The tip of a cloth wing, on a robot with a 1.5 m span, hits walls and floors first. Three carbon rods end there under the cloth, and something must join them and hold the cloth's rounded edge.

Datum: the spar's end; outboard and tailward are positive, in mm.

- Spar, 4 mm tube with a 3 mm bore: runs inboard, 14.5° toward the tail.
- Leading edge rod, 2 mm: ends near (−11, −7) and runs inboard beside the cloth's edge.
- Outer edge rod, 1.5 mm: ends at (4, 19) and runs to the tail, 38° inboard.
- All three touch the cloth's underside. The cloth's edge passes about 4 mm beyond the spar's end.
- Knocks, up to the robot's 20 N landing load, must go into the spar and not into the thin edge rods.
- The rods are already glued to the cloth when this piece is fitted, from below.
- It sits at the end of a beating wing, so it must be light.
- 10 a year, and 10 mirrored.

Since the rods are already on the cloth, closed sockets can't be pushed over them. Each rod gets a trough instead, open toward the cloth: the piece drops over all three ends at once and is glued to rods and cloth together.

The troughs are 14, 12 and 10 mm long for the spar, leading rod and outer rod. They are 0.3 mm wider than the rods, with walls of about 1 mm. That clearance takes up print error, so nothing needs drilling.

Between the edge rods, a curved bow 4.4 mm wide and 5 mm thick carries the cloth's edge round the tip. It passes right in front of the spar's end. A 20 N knock then presses on the tube's end face with 20 / 5.5 = 3.6 MPa, well within what PA12 bears. The curve and three angles make it a powder print.

The part in OpenSCAD (millimetres):

```openscad
// Left tip connector, drawn in its place on the wing.
//
// The origin is on the wing's hinge, with x outboard, y tailward and z up; the spar's end lies at (722.7, -216.3, 0), and the cloth's underside at z = 2.

$fn = 96;
eps = 0.01;

FORE_SKIN_Z = 2;
CAP_GAP = 0.3;
SLEEVE_WALL = 1.2;

// The end of a rod in its socket: where it lies, the way the rod leaves, the rod's diameter and the socket's depth.
function seat(at, angle, d, depth = 0) = [at, angle, d, depth];
function seat_at(seat, run = 0) = seat[0] + run * [cos(seat[1]), sin(seat[1]), 0];
function far_end(rod, length, depth) = seat(seat_at(rod, length), rod[1] + 180, rod[2], depth);

// The seat of a rod that lies against the underside of a skin.
function under(skin_z, s, y, angle, d, depth = 0) = seat([s, y, skin_z - d / 2], angle, d, depth);

// The length of a path up to each of its points.
function runs(p) =
    [for (i = 0, t = 0; i < len(p); t = t + norm(p[min(i + 1, len(p) - 1)] - p[i]), i = i + 1) t];

// The slope at the first of four points, from the cubic through them.
function end_slope(p, t) =
    let (w = [for (j = [1:3])
            let (k = j % 3 + 1, l = (j + 1) % 3 + 1)
            (t[0] - t[k]) * (t[0] - t[l]) / ((t[j] - t[0]) * (t[j] - t[k]) * (t[j] - t[l]))])
    w * [for (j = [1:3]) p[j] - p[0]];

// The slopes from point i on that keep the curvature continuous; the slope before is d - c * slope i.
function slopes(p, t, i, c, d) =
    let (n = len(p) - 1)
    i == n ? [end_slope([for (k = [0:3]) p[n - k]], [for (k = [0:3]) t[n - k]])] :
    let (
        a = 1 / (t[i] - t[i - 1]),
        b = 1 / (t[i + 1] - t[i]),
        k = 2 * (a + b) - a * c,
        r = (3 * (a * a * (p[i] - p[i - 1]) + b * b * (p[i + 1] - p[i])) - a * d) / k,
        rest = slopes(p, t, i + 1, b / k, r)
    )
    concat([r - b / k * rest[0]], rest);

// A cubic spline through points: the points, their runs and their slopes.
function spline(points) =
    let (t = runs(points), first = end_slope(points, t))
    [points, t, concat([first], slopes(points, t, 1, 0, first))];

// The position and the direction on a spline at u, which counts its points.
function spline_at(curve, u) =
    let (
        i = min(floor(u), len(curve[0]) - 2),
        s = u - i,
        h = curve[1][i + 1] - curve[1][i],
        p = curve[0][i],
        q = curve[0][i + 1],
        m = h * curve[2][i],
        n = h * curve[2][i + 1],
        way = 6 * s * (1 - s) * (q - p) + (1 - s) * (1 - 3 * s) * m + s * (3 * s - 2) * n
    )
    [
        (1 + 2 * s) * pow(1 - s, 2) * p + s * pow(1 - s, 2) * m + s * s * (3 - 2 * s) * q - s * s * (1 - s) * n,
        way / norm(way)
    ];

function trace(curve, steps) =
    [for (i = [0:(len(curve[0]) - 1) * steps]) spline_at(curve, i / steps)[0]];

FORE_EDGE = [
    [35, -61], [100, -108], [160, -149], [298, -214], [470, -237], [620, -234], [700, -227], [726, -219],
    [731, -203], [718, -175], [695, -153], [630, -135], [570, -113], [515, -72], [467, -21], [431, 35],
    [388, 100], [340, 168], [294, 224], [268, 244], [215, 252], [150, 250], [48, 240]
];
FORE_RIM = spline(FORE_EDGE);
RIM_STEPS = 200;
RIM_RUNS = let (t = runs(trace(FORE_RIM, RIM_STEPS))) [for (i = [0:len(t) - 1]) [t[i], i / RIM_STEPS]];

// The point so far along the rim, moved to its left by the inset.
function beside(run, inset) =
    let (at = spline_at(FORE_RIM, lookup(run, RIM_RUNS)))
    at[0] + inset * [-at[1][1], at[1][0]];

// Points beside the rim, at even steps between two runs.
function follow(start, end, inset, step = 40) =
    let (count = round(abs(end - start) / step))
    [for (k = [0:count]) beside(start + (end - start) * k / count, inset)];

// The end of a rod that follows the skin's edge; with a negative depth it leaves against the edge's run.
function on_rim(run, depth, d, inset, skin_z = FORE_SKIN_Z) =
    let (end = beside(run, inset), mouth = beside(run + depth, inset))
    under(skin_z, end[0], end[1], atan2(mouth[1] - end[1], mouth[0] - end[0]), d, abs(depth));

SPAR = under(FORE_SKIN_Z, 14, -33, -14.5, 4, 42);
SPAR_LENGTH = 732;
SPAR_TIP = far_end(SPAR, SPAR_LENGTH, 14);
ROD_INSET = 2.5;
TIP_BOW = [710, 768];
LEAD_TIP = on_rim(TIP_BOW[0] + 12, -12, 2, ROD_INSET);
OUTER_TIP = under(FORE_SKIN_Z, 727, -197, 128, 1.5, 10);
TIP_SECTION = [4.4, 5];

// A U-section round a rod that is open toward the skin.
module trough(seat, width, start, end) {
    translate(seat_at(seat, start))
        rotate([90, 0, 90 + seat[1]])
            linear_extrude(end - start)
                hull() {
                    circle(d = width);
                    translate([0, width]) circle(d = width);
                }
}

// Joins rod ends: a trough for each, which is glued over it onto the cloth, and a bow that carries the cloth's edge between them.
module cap(seats, bow, width, thickness) {
    outer = follow(bow[0], bow[1], ROD_INSET - width / 2, step = 5);
    inner = follow(bow[1], bow[0], ROD_INSET + width / 2, step = 5);
    difference() {
        union() {
            for (seat = seats)
                trough(seat, seat[2] + 2 * SLEEVE_WALL, -SLEEVE_WALL, seat[3]);
            translate([0, 0, FORE_SKIN_Z - thickness])
                linear_extrude(thickness + eps)
                    polygon(concat(trace(spline(outer), 8), trace(spline(inner), 8)));
        }
        // all that lies above the skin's underside
        translate([650, -270, FORE_SKIN_Z]) cube([120, 120, 20]);
        for (seat = seats)
            trough(seat, seat[2] + CAP_GAP, -CAP_GAP, seat[3] + 2 * SLEEVE_WALL);
    }
}

cap([LEAD_TIP, SPAR_TIP, OUTER_TIP], TIP_BOW, TIP_SECTION[0], TIP_SECTION[1]);
```
